- Holds the shank tube of an artificial leg under its knee frame, and lets a clinic take the tube out.
- Datum: the frame's lower face, z up, on the tube's axis.
- The frame has a 39 mm bore, 35 mm deep, which opens into its hollow. A 2 mm gap runs up its back over the lowest 12 mm. Its outside is 45 mm across at the face.
- A 4 mm spring pin enters from behind at z = 29. A 3 mm drain leaves sideways at z = 23.5.
- The tube is 34 mm outside and 30 mm inside, and its top end stands at z = 17. A rubber plug seals a 30 mm bore above it, up to z = 22.
- Two small motors swing down close to z = 35 when the knee is fully bent.
- Bending 160 Nm each step, 240 Nm at worst; 1450 N upward.
- Wet at times. 4,000 a year.

The wearer's weight should not hang on friction, so the tube's end stands against a shoulder and the clamping only stops it turning or pulling out. The sleeve grips 68 mm of tube, twice its diameter.

It is turned from 7075 bar with a collar, from which the screw boss is milled. The spigot is 0.04 mm over the frame's bore and goes in 35 mm. At the frame's face it is 39 mm outside and 34.1 mm inside, a modulus of about 2450 mm³: 240 Nm gives 98 MPa before the slit's own stress.

A 2 mm slit at the back runs 12 mm past the frame's face and ends in a 3.5 mm hole, which spares it a sharp end. Two M5 screws close it, with 9.5 mm of thread beyond the slit. Outside, the sleeve flares from 42 to 44.6 mm to meet the frame. A 3 mm chamfer round the top of the bore makes room for the motors.

CAD program (CadQuery, mm):

```python
"""Tube clamp. The frame's lower face, the brief's datum, lies at z = 215 here; y points forward."""

import math
import cadquery as cq

FRAME_ROWS = [(207, -21.8, 21.8, -21, 22, 0, 0), (215, -22.5, 22.5, -22.5, 22.5, 0, 0), (232, -23.6, 23.6, -27, 24, 0.02, 0), (266, -25.8, 25.8, -36, 26.5, 0.07, 0),
              (295, -27.2, 27.2, -40, 28, 0.1, 0), (320, -27.7, 27.7, -42, 29.3, 0.11, 0), (344, -28, 28, -42.5, 31.3, 0.11, 0), (366, -28.3, 28.3, -43, 34.5, 0.11, 0),
              (385, -28.5, 28.5, -43.4, 39.5, 0.11, 0), (404, -28.8, 28.8, -43.8, 43.5, 0.11, 0), (425, -29, 29, -44.2, 44.7, 0.11, 0), (452, -29.4, 29.4, -44.7, 45.1, 0.11, 0)]
FRAME_BOTTOM = 215
CLAMP_SEAT, CLAMP_SEAT_TOP = 39, 250
MOTOR_RELIEF = 3  # a chamfer in the tube clamp's top: room for the valve motors, which come down close over it at full flexion
SEAT_PIN, SEAT_PIN_AT = (4, 16), (-29.6, 244)  # ISO 8752
PRESS = 0.04
SLIT, SLIT_TOP, SLIT_HOLE = 2, 227, 3.5
PYLON_D, PYLON_WALL, PYLON_Z = 34, 2, (148, 232)  # modular tube, 34 mm
BUNG_Z = (227, 237)
DRAIN_D, DRAIN_Z = 3, BUNG_Z[1] + 1.5  # lets water out of the frame over the bung, on the inner side
CLAMP_D, CLAMP_BOTTOM, CLAMP_CONE = 42, 164, 205
CLAMP_BOSS_HALF, CLAMP_BOSS_Y, CLAMP_BOSS_Z, CLAMP_BOSS_SLOPE = 10.5, -27.5, (170, CLAMP_CONE), 30
CLAMP_SCREW_X, CLAMP_SCREW_Y, CLAMP_SCREW_Z = -5.5, -22, (180, 195)


def turned(profile):
    """A profile of (radius, z) revolved about z."""
    return cq.Workplane("XZ").polyline(profile).close().revolve(360, (0, 0), (0, 1))


def clamp_slit():
    """It ends in a round hole."""
    height = SLIT_TOP - CLAMP_BOTTOM + 1
    plane = cq.Workplane("XZ", origin=(0, -10, 0))
    slit = plane.center(0, SLIT_TOP - height / 2).rect(SLIT, height).extrude(30)
    hole = cq.Workplane("XZ", origin=(0, -10, SLIT_TOP)).circle(SLIT_HOLE / 2).extrude(30)
    return slit.union(hole)


def seat_pin_hole():
    return cq.Workplane("XZ", origin=(0, 0, SEAT_PIN_AT[1])).circle(SEAT_PIN[0] / 2).extrude(40)


def drain_hole():
    return cq.Workplane("YZ", origin=(0, 0, DRAIN_Z)).circle(DRAIN_D / 2).extrude(40)


def boss_top(r):
    """The height of the screw boss's sloping top at a radius."""
    return CLAMP_CONE - (r - CLAMP_D / 2) * math.tan(math.radians(CLAMP_BOSS_SLOPE))


def clamp_boss():
    """The sleeve with its screw boss."""
    low, high = CLAMP_BOSS_Z
    boss = (
        cq.Workplane("XY", origin=(0, CLAMP_BOSS_Y / 2, low))
        .rect(2 * CLAMP_BOSS_HALF, -CLAMP_BOSS_Y)
        .extrude(high - low)
        .edges("|Z and <Y")
        .fillet(2)
    )
    corner_y = -math.sqrt((CLAMP_D / 2) ** 2 - CLAMP_BOSS_HALF ** 2)
    corners = cq.selectors.BoxSelector(
        (-CLAMP_BOSS_HALF - 0.5, corner_y - 0.5, low + 5), (CLAMP_BOSS_HALF + 0.5, corner_y + 0.5, high - 5)
    )
    return (
        cq.Workplane("XY", origin=(0, 0, low))
        .circle(CLAMP_D / 2)
        .extrude(high - low)
        .union(boss)
        .edges(corners)
        .fillet(8.5)
    )


def screw_holes(radius, length):
    """Holes across the boss, from the screw heads' seat; a positive length runs along x."""
    return (
        cq.Workplane("YZ", origin=(CLAMP_SCREW_X, 0, 0))
        .pushPoints([(CLAMP_SCREW_Y, z) for z in CLAMP_SCREW_Z])
        .circle(radius)
        .extrude(length)
    )


r, seat, bore, top = CLAMP_D / 2, (CLAMP_SEAT + PRESS) / 2, PYLON_D / 2 + 0.04, FRAME_ROWS[1][2] - 0.2

result = (
    clamp_boss()
    .cut(turned([(r, CLAMP_CONE), (2 * r, boss_top(2 * r)), (2 * r, CLAMP_CONE)]))
    .union(turned([(0, CLAMP_BOTTOM), (r - 1, CLAMP_BOTTOM), (r, CLAMP_BOTTOM + 1), (r, CLAMP_CONE), (top, FRAME_BOTTOM), (seat, FRAME_BOTTOM),
                   (seat, CLAMP_SEAT_TOP - 0.5), (seat - 0.5, CLAMP_SEAT_TOP), (0, CLAMP_SEAT_TOP)]))
    .cut(turned([(0, CLAMP_BOTTOM), (bore + 0.7, CLAMP_BOTTOM), (bore, CLAMP_BOTTOM + 0.7), (bore, PYLON_Z[1]), (PYLON_D / 2 - PYLON_WALL, PYLON_Z[1]),
                 (PYLON_D / 2 - PYLON_WALL, CLAMP_SEAT_TOP - MOTOR_RELIEF), (PYLON_D / 2 - PYLON_WALL + MOTOR_RELIEF, CLAMP_SEAT_TOP), (0, CLAMP_SEAT_TOP)]))
    .cut(clamp_slit())
    .cut(seat_pin_hole())
    .cut(drain_hole())
    .cut(screw_holes(4.5, -20))
    .cut(screw_holes(2.75, -CLAMP_SCREW_X))
    .cut(screw_holes(2.5, 30))
)
```
